- Closes the right side of an orchard robot's electrical bay, gives access to it, and carries a removable door and a sill.
- Datum: x forward from the robot's middle, z up from the ground, y outward from the centreline.
- The edges of two steel bulkheads, at x = -180 and 100, carry it: y = 320 at z = 140, 350 at z = 323 and 330 at z = 428.
- Hands must reach units on a shelf at z = 374, and the space below it.
- M4 screws from outside hold the door at (x, z) = (-202, 340) and (124, 345), and the sill at (-132, 165) and (66, 165).
- The door closes on foam tape 6 mm wide, round the access opening.
- A sponge seal sits on the wall's top edge, at z = 440 from x = -180 to 100; the deck's skirt beds in it.
- The rear tyre is a circle of 205 mm radius about (-425, 205), and rises by 20 mm on a full bump. At full lock the front tyre reaches back to x = 185 at axle height.
- Rain and spray drift; 25 a year.

The bulkheads' edges have a corner at z = 323, so the wall is one sheet with a single crease there, of about 20°. I use 2 mm S235, laser-cut, bent and welded to both bulkheads; they hold it in shape, 280 mm apart. The crease adds little stiffness, as the opening cuts it away over 224 mm between them.

Its outline widens at the crease and draws in below, where the tyres come closest. The rear edge passes the rear tyre at about 19 mm as the robot stands, and at about 14 mm on a full bump.

The opening is 224 mm wide and runs from z = 216 to 418, across the crease. That shows the shelf and what lies under it through one hole. At both sides and above and below it, sheet remains for the foam tape, and the corners are rounded by 3 mm so that the tape can follow them.

Nobody can hold nuts behind a closed bay. The four screws therefore get M4 rivet nuts, set square to the sloping faces and clear of the tape's path.

The model, in CadQuery:

```python
"""Near pod wall, on the robot's right. Here y runs to the robot's left, so outward is -y."""

import math
import cadquery as cq

BAY_FLOOR = 140
POD_T, POD_TOP, POD_CREASE, POD_LOW = 2, (330, 440), (352, 323), (322, BAY_FLOOR)
POD_UPPER = [(-180, 440), (-222, 323), (168, 323), (178, 402), (100, 440)]
POD_LOWER = [(-222, 323), (-196, 210), (-186, 140), (104, 140), (124, 200), (168, 323)]
HATCH = (-152, 72, 216, 418)  # the access opening: x from and to, z from and to
DOOR_SCREWS, SILL_SCREWS = [(-202, 340), (124, 345)], [(-132, 165), (66, 165)]
RIVET_NUT = {4: (6, 2, 9)}  # body, sheet and length as set

# How far each panel's outward normal tips up from -y
UPPER_TILT = math.atan((POD_CREASE[0] - POD_TOP[0]) / (POD_TOP[1] - POD_CREASE[1]))
LOWER_TILT = math.atan((POD_CREASE[0] - POD_LOW[0]) / (POD_LOW[1] - POD_CREASE[1]))
MID_TILT, HALF_BEND = (UPPER_TILT + LOWER_TILT) / 2, (UPPER_TILT - LOWER_TILT) / 2
INNER_R, OUTER_R = POD_T, 2 * POD_T


def x_at(z, a, b):
    """Where the outline's side from a to b crosses a height."""
    return a[0] + (b[0] - a[0]) * (z - a[1]) / (b[1] - a[1])


def pod_plane(tilt):
    """A panel's outer face, with its origin on the crease and y up the slope."""
    return cq.Plane(
        origin=(0, -POD_CREASE[0], POD_CREASE[1]),
        xDir=(1, 0, 0),
        normal=(0, -math.cos(tilt), math.sin(tilt)),
    )


def on_slope(points, tilt):
    return [(x, (z - POD_CREASE[1]) / math.cos(tilt)) for x, z in points]


def pod_panel(points, screws, tilt):
    """A flat panel, with holes for its rivet nuts, each with a seat for the small head."""
    body = RIVET_NUT[4][0]
    return (
        cq.Workplane(pod_plane(tilt))
        .polyline(on_slope(points, tilt))
        .close()
        .extrude(-POD_T)
        .pushPoints(on_slope(screws, tilt))
        .cskHole(body, body + 1, 90)
    )


def opening(edge, inward, tilt):
    """The part of the access opening that runs from its edge to past the crease."""
    x0, x1 = HATCH[:2]
    reach = abs(edge - POD_CREASE[1]) + 20
    x, y = on_slope([((x0 + x1) / 2, edge)], tilt)[0]
    plane = pod_plane(tilt)
    return (
        cq.Workplane(plane)
        .workplane(offset=-12)
        .center(x, y + inward * reach / 2)
        .rect(x1 - x0, reach)
        .extrude(24)
        .edges(cq.selectors.ParallelDirSelector(plane.zDir))
        .fillet(3)
    )


# The flat panels stop where the bend starts
setback = OUTER_R * math.tan(HALF_BEND)
upper_z = POD_CREASE[1] + setback * math.cos(UPPER_TILT)
lower_z = POD_CREASE[1] - setback * math.cos(LOWER_TILT)
bend_x0 = x_at(upper_z, POD_UPPER[1], POD_UPPER[0])
bend_x1 = x_at(lower_z, POD_LOWER[5], POD_LOWER[4])
upper_x1 = x_at(upper_z, POD_UPPER[2], POD_UPPER[3])

upper = pod_panel(
    [POD_UPPER[0], (bend_x0, upper_z), (upper_x1, upper_z), *POD_UPPER[3:]],
    DOOR_SCREWS,
    UPPER_TILT,
)
lower = pod_panel(
    [(bend_x0, lower_z), *POD_LOWER[1:5], (bend_x1, lower_z)],
    SILL_SCREWS,
    LOWER_TILT,
)


def on_bend(radius, tilt):
    return (-radius * math.cos(tilt), radius * math.sin(tilt))


# The bend, drawn about its own axis
axis_in = OUTER_R / math.cos(HALF_BEND)
axis_y = -POD_CREASE[0] + axis_in * math.cos(MID_TILT)
axis_z = POD_CREASE[1] - axis_in * math.sin(MID_TILT)
bend = (
    cq.Workplane("YZ", origin=(bend_x0, axis_y, axis_z))
    .moveTo(*on_bend(OUTER_R, UPPER_TILT))
    .threePointArc(on_bend(OUTER_R, MID_TILT), on_bend(OUTER_R, LOWER_TILT))
    .lineTo(*on_bend(INNER_R, LOWER_TILT))
    .threePointArc(on_bend(INNER_R, MID_TILT), on_bend(INNER_R, UPPER_TILT))
    .close()
    .extrude(bend_x1 - bend_x0)
)

wall = (
    upper.union(bend)
    .union(lower)
    .cut(opening(HATCH[2], 1, LOWER_TILT))
    .cut(opening(HATCH[3], -1, UPPER_TILT))
)

result = wall
```
